The hollow base of a robot arm holds wiring and is closed from below by a flat round cover. This part seals the joint to IP54.

Measured from the base's vertical axis:

- The cover is 240 mm in diameter. It lies in a milled recess of 242 mm.
- The opening in the base is 218 mm in diameter, so the flat land lies between 218 and 242 mm.
- Twelve M4 screws pass through on a 229 mm circle, evenly spaced, the first at 15°.
- The fitted joint may take up 0.85 mm of height.
- Dust, splashes and traces of gear grease; no pressure.
- The cover comes off for service, so the seal must come away whole.

Yearly need: 500.

A flat ring die cut from NBR sheet does this job; NBR stands up to grease, and a cutting die is cheap.

The sheet is 1 mm thick. Squeezed to 0.85 mm it gives up 15%, enough to follow a milled face and a flat cover.

The ring fills the land: 240 mm outside, flush with the cover, and 218 mm inside, so nothing hangs into the wiring space. The screw circle lies in the middle of this 11 mm band. With 4.5 mm holes, 3.25 mm of rubber is left on each side of every screw. One closed ring has no joints to leak and lifts off in one piece.

The part in CadQuery (millimetres):

```python
"""Base gasket."""

import cadquery as cq

CLEAR = {3: 3.4, 4: 4.5, 5: 5.5, 6: 6.6, 8: 9, 10: 11, 12: 13.5, 16: 18}
GASKET_T = 1

BASE_COVER_D = 240

m = 4

result = (
    cq.Workplane("XY")
    .circle(BASE_COVER_D / 2)
    .circle((BASE_COVER_D - 22) / 2)
    .extrude(GASKET_T)
    .faces(">Z")
    .workplane(origin=(0, 0, GASKET_T))
    .polarArray(229 / 2, 15, 360, 12)
    .hole(CLEAR[m])
)
```
